In a fruit crusher, two rollers on parallel shafts squeeze torn fruit between them. Each roller is a row of short pieces with hooked blades in between. This is the repeated piece, needed 32,000 times a year.

- Shaft: hexagon bar, 17.46 mm across flats. Torque in a jam: 28 N m.
- The other shaft is 56 mm away, turns the opposite way at the same speed and carries the same pieces, set a quarter turn on.
- The gap between the rollers' bodies should be about 5 mm.
- Blades are 3.04 mm thick and repeat every 27.04 mm along the shaft.
- The other shaft's blades pass the middle of this piece and reach 41.7 mm from their own axis. The shafts may shift by 2.4 mm against each other lengthwise. Nothing may touch.
- Acid juice, hosing, food contact.

With the same section all along, this piece suits an extrusion. Aluminium 6063-T6 is sawn to 24 mm, which fills the space between blades, then faced, grooved and anodised against the juice.

Eighteen ribs, 3 mm high, bring it to 54 mm across. A quarter turn is 4½ rib pitches, so each rib meets a flute on the other roller and the gap is 56 − 27 − 24 = 5 mm. The hexagon bore turns with the ribs: 60° is three pitches, so the piece fits in any position.

The groove for the passing blade is 8.5 mm wide, 2.7 mm clear on each side, which covers the 2.4 mm shift. Its floor is 25 mm across and clears the blade by 1.8 mm. That still leaves 2.3 mm of metal over the hexagon's corners.

The model, in FreeCAD:

```python
"""Roller segment."""

import math

import FreeCAD as App
import Part
from FreeCAD import Vector

HEX = 17.462  # 11/16 inch hexagon bar keys rollers and gears
HEX_BORE = HEX + 0.2
SEGMENT_LEN = 24
DRUM_D = 54
RIBS, RIB_W, RIB_H = 18, 4.5, 3  # the shafts stand a quarter turn apart, so each rib faces a flute
GROOVE_W = 8.5
GROOVE_D = 25

Z_AXIS = Vector(0, 0, 1)


def prism(points):
    wire = Part.makePolygon(points + points[:1])
    return Part.Face(wire).extrude(Vector(0, 0, SEGMENT_LEN))


def hex_bore():
    r = HEX_BORE / 2 / math.cos(math.pi / 6)
    return prism(
        [Vector(r * math.cos(i * math.pi / 3), r * math.sin(i * math.pi / 3), 0) for i in range(6)]
    )


def fluted_drum():
    root = DRUM_D / 2 - RIB_H
    base = RIB_W / 2
    tip = base - (RIB_H + 1) / math.tan(math.radians(78))
    rib = prism(
        [
            Vector(root - 1, -base, 0),
            Vector(DRUM_D / 2, -tip, 0),
            Vector(DRUM_D / 2, tip, 0),
            Vector(root - 1, base, 0),
        ]
    )
    ribs = [rib.rotated(Vector(0, 0, 0), Z_AXIS, i * 360 / RIBS) for i in range(RIBS)]
    drum = Part.makeCylinder(root, SEGMENT_LEN).multiFuse(ribs).removeSplitter()
    upright = [e for e in drum.Edges if e.BoundBox.ZLength > SEGMENT_LEN / 2]
    return drum.makeFillet(0.8, upright)


groove_base = Vector(0, 0, (SEGMENT_LEN - GROOVE_W) / 2)
groove = Part.makeCylinder(DRUM_D, GROOVE_W, groove_base).cut(
    Part.makeCylinder(GROOVE_D / 2, GROOVE_W, groove_base)
)

segment = fluted_drum().cut(hex_bore()).cut(groove)

result = segment
Part.show(result)
```
